- One of two pivots about which a robot thumb bends at its base, one on each side.
- Datum: the thumb's middle plane; distances run outward from it.
- Thumb frame: a steel rail from 6.15 to 7.8 mm with a tapped hole, M1.4 × 0.2. A motor and its board lie just inside the rail.
- Carrier arm: from 7.9 to 9.3 mm, reamed 2.6 mm. It turns 33.5° on this part and must stay free when the part is tight.
- Load across the axis: 140 N held, about 400 N for a second.
- The outer end shows through a 4.4 mm hole in the cover and should look clean.
- It must come out for service from outside.
- Indoors; 20,000 a year.

The arm has to turn freely on a part that is itself tight in the rail, which calls for a shoulder screw. The shoulder is 2.56 mm across and 1.6 mm long. It seats on the rail and leaves the 1.4 mm arm 0.2 mm of side play. Under the shoulder come a groove, 0.4 mm long and 1.1 mm across, and 1.1 mm of thread. They reach 1.5 mm into the 1.65 mm rail, so the thread ends inside it, clear of the motor.

The groove lets the shoulder seat. Rolling dies cannot reach right up to a shoulder, and the rail's hole has no countersink, so without the groove about two unfinished pitches would jam and hold the shoulder some 0.4 mm off the rail. The groove is narrower than the thread's root, which leaves a core of 0.95 mm².

The load acts 0.8 mm outside the rail. The wide shoulder turns that moment into tension: 400 × 0.8 / 1.28 = 250 N on the groove's core of 0.95 mm², while the same core sees up to 400 N of shear. Soft stainless steel would yield, so the screw is hardened 420.

It is cold headed with its socket, turned to cut the groove, thread rolled, hardened, and ground on the shoulder. The steel stays bright, since the head is on view. That head is 3.6 mm across and 1.1 mm high, with a 1.5 mm hexagon, and passes through the cover's hole.

The model, in CadQuery:

```python
"""Base screw."""

import math

import cadquery as cq

SHAFT_PLAY = 0.04
SHOULDER_D, SHOULDER_L, SHOULDER_THREAD_L, SHOULDER_HEAD_D, SHOULDER_HEAD_H, SHOULDER_KEY, SHOULDER_KEY_DEPTH = 2.6, 1.6, 1.5, 3.6, 1.1, 1.5, 1
SHOULDER_THREAD = 1.4
SHOULDER_GROOVE_D, SHOULDER_GROOVE_L = 1.1, 0.4  # the rolled thread runs out here, within SHOULDER_THREAD_L, so that the shoulder seats


def shoulder_profile(tip_d=SHOULDER_THREAD):
    """The thumb's shoulder screw, with its shoulder at z = 0."""
    top, head = SHOULDER_L + SHOULDER_HEAD_H, SHOULDER_HEAD_D / 2
    return [(0, -SHOULDER_THREAD_L), (tip_d / 2 - 0.1, -SHOULDER_THREAD_L), (tip_d / 2, 0.1 - SHOULDER_THREAD_L), (tip_d / 2, -SHOULDER_GROOVE_L), (SHOULDER_GROOVE_D / 2, -SHOULDER_GROOVE_L), (SHOULDER_GROOVE_D / 2, 0), ((SHOULDER_D - SHAFT_PLAY) / 2, 0), ((SHOULDER_D - SHAFT_PLAY) / 2, SHOULDER_L),
            (head, SHOULDER_L), (head, top - 0.3), (head - 0.3, top), (0, top)]


screw = cq.Workplane("XZ").polyline(shoulder_profile()).close().revolve(360, (0, 0, 0), (0, 1, 0))
key = (
    cq.Workplane("XY")
    .workplane(offset=SHOULDER_L + SHOULDER_HEAD_H)
    .polygon(6, SHOULDER_KEY / math.cos(math.pi / 6))
    .extrude(-SHOULDER_KEY_DEPTH)
)

result = screw.cut(key)
```
